- Deflects kerbs and stones from the end of a truck's chassis, props the bumper, and holds a sway bar. One at each end: 40,000 a year.
- Datum: middle of the chassis plate's end edge, at its top face. The plate is 3 mm thick and 39 mm wide, with 4 mm corners.
- Lower support: a block whose top is 9.5 mm up, with two M3 pilot holes 6.8 mm inside the edge and 6 mm to each side. Behind it, 10.3 mm inside the edge, stands the face of a steel brace whose top is 10 mm up.
- Bumper: flat underside 49 mm up, with M3 holes 23.5 mm out and 24 mm to each side.
- Sway bar: 2 mm wire across the truck, 18.5 mm out, its axis 47.95 mm up. It must turn freely and be fitted from above.
- Impact: about 320 N on the sloping face.
- Cold, wet, stony ground.

Impact matters more here than stiffness, so I choose unfilled nylon, injection moulded.

The part is a steep ramp between two flanges. The lower flange, 3 mm thick, is screwed to the block. The upper one meets the bumper, with bosses cored 9 mm deep for its screws. The ramp widens from 33 mm at the toe to 64 mm at the top, and its wall is about 3 to 5.5 mm thick, thinning to 1.6 mm at the foot of the toe. With 320 N at mid-height and support at both ends, it sees roughly 22 MPa there.

The upper flange is 5 mm thick, for the sake of the neck between the sway bar's groove and the corner under the flange, on the way to the bumper's screws. With 3 mm, as in the lower flange, only 1.3 mm would be left there. Half the load, 160 N, would act on a lever of about 3.7 mm: 600 N mm on a section of 62 x 1.3 mm gives roughly 34 MPa, and more beside the two screws. With its sharp corners, such a neck is where a hard knock in the cold would crack the part. The 5 mm flange leaves 2.9 mm under the groove. The lever grows to about 4.8 mm, and 770 N mm on a section of 61 x 2.9 mm gives roughly 9 MPa, well below the ramp's 22. It is still more beside the two screws and at the corners, which stay sharp.

The toe runs down to the chassis's underside, about 0.4 mm in front of the edge. It covers the straight part of that edge, so a kerb meets the ramp and not the plate.

The sway bar lies in a 2.1 mm square groove in the top. The groove is open upward: the bar drops in, the bumper closes it, and the mould needs no slide for it.

CAD program (FreeCAD, mm):

```python
"""Skid plate. Its ramp runs down to the underside of the chassis; the bumper shuts the sway bar into the groove in its top.

The origin is 44.5 mm inboard of the brief's datum and 57 mm below it; -x points out from the chassis and z up.
"""

from math import radians, tan

import FreeCAD as App
import Part
from FreeCAD import Vector

DRAFT, PILOT, CLEAR = 1, 2.5, 3.2  # mould draft in degrees; holes that an M3 screw cuts its thread in, and passes through
FLOOR = 54
PLATE = 3
CHASSIS_END = 44.5
DECK = FLOOR + PLATE
TOP = 106
ARM_SPAN = 31
PIN_BRACE_X = ARM_SPAN + 0.2
PIN_MOUNT_X = PIN_BRACE_X + PLATE + 3.5
PIN_MOUNT_TOP = 9.5
SWAY_WIRE = 2
SWAY_AXIS = Vector(-63, 0, TOP - 1.05)
SKID_LOW = (-PIN_MOUNT_X, 6)
SKID_HIGH = (-68, 24)


def both(half):
    """The whole of an outline that is symmetric about v = 0."""
    return [*half, *((u, -v) for u, v in half[::-1] if v)]


def prism(points, along):
    return Part.Face(Part.makePolygon([*points, points[0]])).extrude(along)


def boss(spots, d, z0, z1, draft=DRAFT):
    height = abs(z1 - z0)
    tip = d / 2 - height * tan(radians(draft))
    return [Part.makeCone(d / 2, tip, height, Vector(x, y, z0), Vector(0, 0, z1 - z0)) for x, y in spots]


def pilot(spots, z0, z1):
    """Cored for a thread-forming screw that enters at z0."""
    return boss(spots, PILOT + 0.08, z0, z1, 0.55)


SKID_Z = DECK + PIN_MOUNT_TOP
SKID = [(SKID_LOW[0] + 3.5, SKID_Z + 3), (-CHASSIS_END - 2, SKID_Z + 3), (SKID_HIGH[0] + 8, TOP), (SKID_HIGH[0] - 5, TOP)]  # its upper face

(a, _), (b, _), (c, _), (d, _) = SKID
toe = -CHASSIS_END - 0.2

# the upper flange is 5 thick, which leaves 2.9 under the sway bar's groove
profile = [*SKID, (d, TOP - 5), (c - 4.1, TOP - 5), (b - 2, SKID_Z), (toe - 1.8, FLOOR), (toe - 0.2, FLOOR), (toe, SKID_Z), (a, SKID_Z)]
plate = prism([Vector(x, -40, z) for x, z in profile], Vector(0, 80, 0))

outline = both([(FLOOR, 16.5), (SKID_Z, 17.5), (TOP, 32)])  # u = z, v = across
front = prism([Vector(0, v, u) for u, v in outline], Vector(-80, 0, 0))

groove = SWAY_WIRE + 0.1
sway_groove = Part.makeBox(groove, 80, groove, SWAY_AXIS - Vector(groove / 2, 40, groove / 2))

low_holes = [Part.makeCylinder(CLEAR / 2, 3, Vector(x, y, SKID_Z)) for x, y in both([SKID_LOW])]

result = (
    plate.common(front)
    .fuse(boss(both([SKID_HIGH]), 6.8, TOP - 3, TOP - 10.5))
    .cut([sway_groove, *low_holes, *pilot(both([SKID_HIGH]), TOP, TOP - 9)])
    .removeSplitter()
)
Part.show(result)
```
